A tip cleaner stands at the left edge of a soldering robot's base, over a thin sheet deck that can't carry it. Design its support; 300 a year. Origin: the outer face of the base side, at its front screw; x inward, y rearward, in mm.
- The base side's flat top is 17 mm wide, with M4 threads at (6, 0) and (6, 48). The deck lies 2.25 mm lower.
- The cleaner's stand takes M4 screws from above at (62.5, -11) and (62.5, 32).
- The air nozzle's bracket takes M3 screws from above at (58.5, -44.5) and (70.5, -44.5).
- The cleaner can be shifted sideways by 10 mm to meet the iron.
- A moving table carrier passes at x 120, and the table itself 30 mm above the base side.
- A hand leaning on the inner edge, 50 N, must not press it onto the deck.

Only a 17 mm strip at one edge can carry this, so the part is a cantilever plate. I take 6061 plate, 8 mm thick, 114 × 145 mm. It ends 6 mm before the passing carrier and leaves 22 mm under the table.

With 50 N at the inner edge the free length is 97 mm, and the plate bends about 0.04 mm, against a gap of 2.25 mm to the deck. The screws see more: they hold it down only 11 mm from the edge it tips over, so 50 × 97 / 11 = 440 N for the pair, which M4 carries easily.

Two slots, 11 mm long between centres, let the plate shift sideways. They are counterbored 4 mm deep, so the heads lie flush and 4 mm of metal stays under them.

Stand and bracket screw into threads through the full 8 mm, with no nuts over the deck. Both sit on this one plate, so nozzle and box keep their places to each other when it is shifted. It is milled in two set-ups.

The part in CadQuery (millimetres):

```python
"""Cleaner plate. x runs inward from the base side's outer face; the front screw is at y = 286, not 0; z = 0 is the base side's top."""

import cadquery as cq


def grid(us, vs):
    return [(u, v) for u in us for v in vs]


CLEAR = {2: 2.4, 2.5: 2.9, 3: 3.4, 4: 4.5, 5: 5.5, 6: 6.6, 8: 9}
COUNTERBORE = {3: 6, 4: 8, 5: 10, 6: 11}
BASE_HALF = 322
CLEANER_PLATE_X, CLEANER_PLATE_Y, CLEANER_PLATE_T, CLEANER_SLOT_Y, CLEANER_SCREW_IN = (0, 114), (235, 380), 8, (286, 334), 6
BOX_AT = (-267.5, 250)
BOX_SCREWS = grid([8], (25, 68))
NOZZLE_FOOT_SCREWS = grid((4, 16), [-8.5])


def moved(spots, du, dv):
    return [(u + du, v + dv) for u, v in spots]


box = (BOX_AT[0] + BASE_HALF, BOX_AT[1])
slots = grid([CLEANER_SCREW_IN + 11 / 2], CLEANER_SLOT_Y)

plate = (
    cq.Workplane("XY")
    .box(
        CLEANER_PLATE_X[1] - CLEANER_PLATE_X[0],
        CLEANER_PLATE_Y[1] - CLEANER_PLATE_Y[0],
        CLEANER_PLATE_T,
        centered=False,
    )
    .translate((CLEANER_PLATE_X[0], CLEANER_PLATE_Y[0], 0))
    .edges("|Z")
    .fillet(2)
    .faces(">Z")
    .workplane(origin=(0, 0, CLEANER_PLATE_T))
    .pushPoints(slots)
    .slot2D(11 + CLEAR[4], CLEAR[4])
    .cutThruAll()
    .pushPoints(slots)
    .slot2D(11 + COUNTERBORE[4], COUNTERBORE[4])
    .cutBlind(-4)
    .pushPoints(moved(BOX_SCREWS, *box))
    .hole(4)
    .pushPoints(moved(NOZZLE_FOOT_SCREWS, *box))
    .hole(3)
)

result = plate
```
